A small motor slide has a shaft coupling that spins at up to 600 rpm in an open gap. It needs a cover that keeps fingers and loose wires out. Datum: the shaft axis, and the start of the ledge that carries the cover. Left and right are as seen from the ledge's other end, looking back to its start.

- Coupling: 13 mm diameter, from 1.2 mm along the ledge to beyond its end.
- Ledge: 2.5 mm below the axis, 11.5 mm long, out to 14 mm each side; a 15 mm round channel runs down its middle. On the left, a 4.8 mm wide slot for a lead cuts through it, from 5.2 to 10 mm along; the cover bridges it.
- Fixing: one M2 thread in the ledge, 3.3 mm along and 10.5 mm left of the axis.
- The coupling's clamp screw, 3.7 mm along and 4.4 mm right, must be reached from above with the cover on.
- A table slides over it. Its tunnel roof is 8.5 mm above the axis out to 12 mm each side, then 6.4 mm.
- 360 a year; dry laboratory.

The cover has to fit between a 13 mm coupling and a roof 8.5 mm above the axis. A 14 mm arch gives the coupling 0.5 mm all round. The top at 8 mm leaves a 1 mm crown and 0.5 mm under the roof.

So thin a crown over solid feet suits milling from aluminium 6061-T6, then tumbling and anodising. The feet are 7 mm wide and sit flat on the ledge. At 11 mm long, the hood drops between the ledge's ends with a little play.

The tunnel steps down 12 mm from the axis, so the right shoulder has a 4 mm bevel, which passes the step by about 0.3 mm. The left shoulder has a 7 mm bevel. The M2 screw sits there in a counterbore, 4 mm above the ledge, below the table's path. A 4.5 mm hole over the clamp screw lets the key through.

The model, in CadQuery:

```python
"""Coupling hood. Lies along z, about the shaft's axis, with x to the right and y up; z = 0 is its end away from the viewer, 0.2 mm past the start of the ledge."""

import cadquery as cq

CLEAR = {2: 2.4, 2.5: 2.9, 3: 3.4, 4: 4.5, 6: 6.6}
SINK_D = {2: 4.4, 2.5: 5, 3: 6, 4: 7.5, 6: 11}
SLIDE = 60
AXIS_Z = 17
HALF = SLIDE / 2
BLOCK_TOP = 25
COUPLING_D = 13
LEDGE_Z = 14.5
MOTOR = 28
HOOD_X, HOOD_L = HALF + 0.2, 11
HOOD_SCREW, HOOD_SEAT_Z, KEY_HOLE, KEY_HOLE_D = (33.3, -10.5), 18.5, (34, 4.5), 4.5

wide, low, top, room = MOTOR / 2, LEDGE_Z - AXIS_Z, BLOCK_TOP - AXIS_Z, COUPLING_D + 1

result = (
    cq.Workplane("XY")
    .polyline([(-wide, low), (wide, low), (wide, top - 4), (wide - 4, top), (7 - wide, top), (-wide, top - 7)])
    .close()
    .extrude(HOOD_L)
    .cut(cq.Workplane("XY").center(0, -room / 2).slot2D(2 * room, room, 90).extrude(HOOD_L))
    .copyWorkplane(cq.Workplane("ZX", origin=(0, top, 0)))
    .pushPoints([(HOOD_SCREW[0] - HOOD_X, HOOD_SCREW[1])])
    .cboreHole(CLEAR[2], SINK_D[2], BLOCK_TOP - HOOD_SEAT_Z)
    .pushPoints([(KEY_HOLE[0] - HOOD_X, KEY_HOLE[1])])
    .hole(KEY_HOLE_D, top)  # for the coupling's key
)
```
